We need 1,000 keypads a year for the control panel of a benchtop microplate washer. The keypad lets a finger work 24 switches and keeps splashes off them.

It lies on a flat panel, 154x172 mm with 18 mm corners. From the panel's centre, x right and y up, in mm:

- Switch stems, 3.5 across, end 0.5 above the panel, in 9 mm holes. They stand at x -52.5/-38.3/-24.1, y -12/-28/-44/-60; at (12.5, -35.5) and four places around it at 16; and at x 50.5, y 51/37/23/9/-12/-35/-58.
- The display's glass, 95.4x53.4, is centred at (-10.5, 29.5), flush with the panel, and must stay uncovered.

No stem may be touched at rest. A switch snaps at 1.6 N and travels 0.25 mm; a finger presses with up to 3.3 N. The surface is wiped with mild detergent, at 4 to 45 °C.

The stems stand 0.5 mm above the panel, so a flat film would rest on them. I raise each key by 0.6 mm, which leaves 0.1 mm over the stem. A full press takes 0.1 + 0.25 = 0.35 mm, so the key is still 0.25 mm above the panel when the switch closes.

The film is PET, 0.28 mm thick: thin enough to bend under a finger, and not harmed by mild detergent. It is embossed hot over a plate with raised keys, then trimmed.  All 24 keys are one piece with the sheet, so there are no gaps round them for liquid to enter.

At the left the keys are 12 x 13 mm at the foot, with 2.2 mm between columns.

The outline is 133 x 147 mm, with at least 7 mm of flat film outside the keys to bond down. The 96 x 54 mm window clears the glass by 0.3 mm all round.

CAD program (CadQuery, mm):

```python
"""Keypad."""

from math import radians, tan
import cadquery as cq

FILM_W, FILM_D, FILM_R, FILM_T, EMBOSS = 133, 147, 8, 0.28, 0.6  # the film has no adhesive under the groups of keys, so that they flex
WINDOW = (96, 54)
WINDOW_AT = (-10.5, 29.5)
KEYS = ([((-52.5 + 14.2 * i, -12 - 16 * j), 12, 13, 1.5) for j in range(4) for i in range(3)]  # place, width, depth, corner
        + [((12.5 + 16 * i, -35.5 + 16 * j), 11.5, 11.5, 1.5) for i, j in ((-1, 0), (0, 1), (0, 0), (0, -1), (1, 0))]
        + [((50.5, 51 - 14 * j), 15, 10, 1.5) for j in range(4)]
        + [((50.5, -12 - 23 * j), 15, 15, 7.5) for j in range(3)])


def key_form(top, centre, width, depth, radius):
    """The raised key that lies under one face of the embossed film."""
    flank = (FILM_T - top) * tan(radians(22.5))
    if width == depth == 2 * radius:
        plan = cq.Sketch().circle(radius - flank)
    else:
        plan = cq.Sketch().rect(width - 2 * flank, depth - 2 * flank).vertices().fillet(radius - flank).reset()
    return cq.Workplane("XY", origin=(*centre, top)).placeSketch(plan).extrude(EMBOSS, taper=45)


keypad = (
    cq.Workplane("XY")
    .rect(FILM_W, FILM_D)
    .extrude(FILM_T)
    .edges("|Z")
    .fillet(FILM_R)
)
for key in KEYS:
    keypad = keypad.union(key_form(FILM_T, *key)).cut(key_form(0, *key))

window = (
    cq.Workplane("XY")
    .center(*WINDOW_AT)
    .rect(*WINDOW)
    .extrude(2)
    .edges("|Z")
    .fillet(0.5)
)

result = keypad.cut(window)
```
